We need 5,000 a year of the longer of two piston rods in an air cylinder. From the shoulder that takes the piston, a 14 mm stack with a 7 mm hole and a 60° countersink, 2 deep, lies behind; ahead, a 12 mm ball bushing runs between 7 and 52 mm and a lip seal between 38 and 58. A tool plate with a 12 mm hole spans 74.8 to 86.8, and an M8 set screw with a 5.5 mm point presses on the rod at 80.8 with 6.4 kN, after the rod has been shifted slightly to level the pistons. The rod pushes with 344 N, pulls with 264 N and bends under 3.2 N m; seal and bushing are slid on over its nose, which must not stand out of the plate.

Balls run directly on this rod, so it is 100Cr6: turned, induction hardened along the track, ground to 11.96 mm and chromed up to 12 g6. Nose and tail stay soft.

It is 86.5 mm from shoulder to nose, which ends 0.3 behind the tool face. The set screw gets a flat 6 mm long and 4 mm from the axis. That keeps its burr out of the plate's hole and leaves 0.25 mm each way for levelling. The flat's ends ramp at 30°, and the nose has a 30° lead-in, so the lip and the balls ride over them.

Behind the shoulder a 6.97 mm tail passes through the piston and is riveted out to 9.3 mm in its countersink. The pull puts 264 / 38 = 7 MPa in the tail. Bending in the full section is 3,200 / 168 = 19 MPa.

The model, in CadQuery:

```python
"""Rod A."""

from math import radians, tan
import cadquery as cq

STROKE = 15
ROD = 12
GAP = 12.8  # plate to housing, retracted
LEAD_IN = 0.5  # radial size of the chamfers that seals and balls pass
LEAD_ANGLE = 30
LEAD_L = LEAD_IN / tan(radians(LEAD_ANGLE))
RING_MARGIN = 1.8
RING_T = 1.2
TAIL = 7
BUSH_L = 30
COVER_X = RING_MARGIN + RING_T
BUSH_AT = 7
SPIGOT_L = 2.5
HOLDER_X = COVER_X + BUSH_AT + BUSH_L + SPIGOT_L
POCKET_AT = 1.5
BUMPER_T = 3
BUMPER_X = HOLDER_X + POCKET_AT
PISTON_X = BUMPER_X + BUMPER_T + STROKE
PISTON_A_L = 11
PISTON_B_L = 3
FLARE_L = 2
FLARE_D = TAIL + 2 * FLARE_L * tan(radians(LEAD_ANGLE))
TAIL_L = PISTON_A_L + PISTON_B_L
PLATE_T = 12
PLATE_X = -GAP - PLATE_T
ROD_GROUND = ROD - 0.04  # 12 g6 with its chrome
TAIL_D = TAIL - 0.03
ROD_A_INSET = 0.3
ROD_A_L = PISTON_X - PLATE_X - ROD_A_INSET
FLAT_Z, FLAT_W = 4, 6  # rod A's flat under the set screw, with room to level the pistons
FLAT_AT = PLATE_T / 2 - ROD_A_INSET
CENTRE_D, CENTRE_DEPTH = 3, 1.5


def half_section(points):
    """Half the section of a round piece, from its (diameter, z) corners."""
    return cq.Workplane("XZ").polyline([(d / 2, z) for d, z in points]).close()


def cone_length(large, small, angle):
    """Of a cone between two diameters, at this angle to its axis."""
    return (large - small) / 2 / tan(radians(angle))


def rod_section(length, tail=TAIL_L, flare=FLARE_D):
    """A rod from its nose at z = -length over the piston shoulder at z = 0 to the riveted tail."""
    return half_section([(0, -length), (ROD_GROUND - 2 * LEAD_IN, -length), (ROD_GROUND, LEAD_L - length), (ROD_GROUND, 0), (TAIL_D, 0),
                         (TAIL_D, tail - FLARE_L), (flare, tail), (CENTRE_D, tail), (0, tail - CENTRE_DEPTH)])


def ramped_flat(height, start, end, side=1):
    """The cut for a flat on a rod's +x or -x side, with a ramp at each end for the seal's lip and the balls."""
    run = cone_length(ROD, 2 * height, LEAD_ANGLE)
    return half_section([(side * ROD, start - run), (side * 2 * height, start), (side * 2 * height, end),
                         (side * ROD, end + run)]).extrude(ROD, both=True)


middle = FLAT_AT - ROD_A_L
rod = (
    rod_section(ROD_A_L)
    .revolve(360, (0, 0, 0), (0, 1, 0))
    .cut(ramped_flat(FLAT_Z, middle - FLAT_W / 2, middle + FLAT_W / 2))
)

result = rod
```
